Half of a popcorn kettle's mouth is closed by this flap, which swelling corn has to push open by itself with no more than 2 N. It falls shut again and keeps oil from spitting.

Datum: centre of the kettle's rim, on its top face; x right, y rear, z up, mm. The rim's mouth has a 120 radius; its flat runs from radius 125 to 137.3. Brackets welded on the rim at front and rear reach out to x = 28. The flap turns on two steel pins, 2 across, along y at x = 26.5, z = 2. On each pin a space 21 long, centred at y ±85, is free for it. A fixed crossbar covers the middle of the mouth, its underside 3 up.

Hot oil, salt and steam; it touches food. 1,500 a year.

Weight decides here, so the flap is plain 0.8 mm stainless 304, which also suits food, salt and heat. It is laser-cut, curled and polished.

Its outline is a circle of 137 mm radius, cut off at x = 30. The round edge thus ends on the flat of the rim, and the straight edge clears the brackets by 2 mm.

The area is about 213 cm², so it weighs 213 x 0.08 x 7.9 = 135 g, or 1.3 N. Its centre of mass is 48 mm from the pins and its edge 110 mm: 1.3 x 48 / 110 = 0.6 N at the edge opens it, or 1.3 N at its centre, both below the 2 N available. It rests on the rim by its own weight, without seal or spring.

Two knuckles, 20 mm wide, curl through 270° round the pins with 0.2 mm of play all round. Slits 2 mm wide on both sides of each let it curl without pulling the sheet beside it.

CAD program (OpenSCAD, mm):

```openscad
// Right lid.

$fn = 96;

CURL = 270;
BRACKET_T = 3;
LID_T = 0.8;
LID_R = 137;
LID_EDGE = 30;
LID_PIN_X = 26.5;
LID_PIN_Y = 85;
LID_PIN_D = 2;
KNUCKLE = 20;
SLIT = [2, 12];
LID_PIN_Z = BRACKET_T - LID_PIN_D / 2;
CORNER_R = 5;
eps = 0.01;

slit_y = (KNUCKLE + SLIT[0]) / 2;

module lid() {
    offset(r = CORNER_R) offset(delta = -CORNER_R)
        intersection() {
            circle(r = LID_R, $fn = 360);
            translate([LID_EDGE, -LID_R]) square([LID_R, 2 * LID_R]);
        }
}

// Knuckle strips, with a slit on each side
module strips() {
    for (y = [-LID_PIN_Y, LID_PIN_Y])
        translate([LID_PIN_X - eps, y - KNUCKLE / 2])
            square([SLIT[1] + eps, KNUCKLE]);
}

module slits() {
    for (y = [-LID_PIN_Y, LID_PIN_Y], s = [-slit_y, slit_y])
        translate([LID_PIN_X, y + s])
            hull()
                for (x = [-1, 1])
                    translate([x * (SLIT[1] - SLIT[0] / 2), 0])
                        circle(d = SLIT[0]);
}

// Strips curled up around the hinge pin
module curls() {
    for (y = [-LID_PIN_Y, LID_PIN_Y])
        translate([LID_PIN_X, y, LID_PIN_Z])
            rotate([-90, 90, 0])
                rotate_extrude(angle = CURL)
                    translate([LID_PIN_Z - LID_T, -KNUCKLE / 2])
                        square([LID_T, KNUCKLE]);
}

union() {
    linear_extrude(LID_T)
        difference() {
            union() {
                lid();
                strips();
            }
            slits();
        }
    curls();
}
```
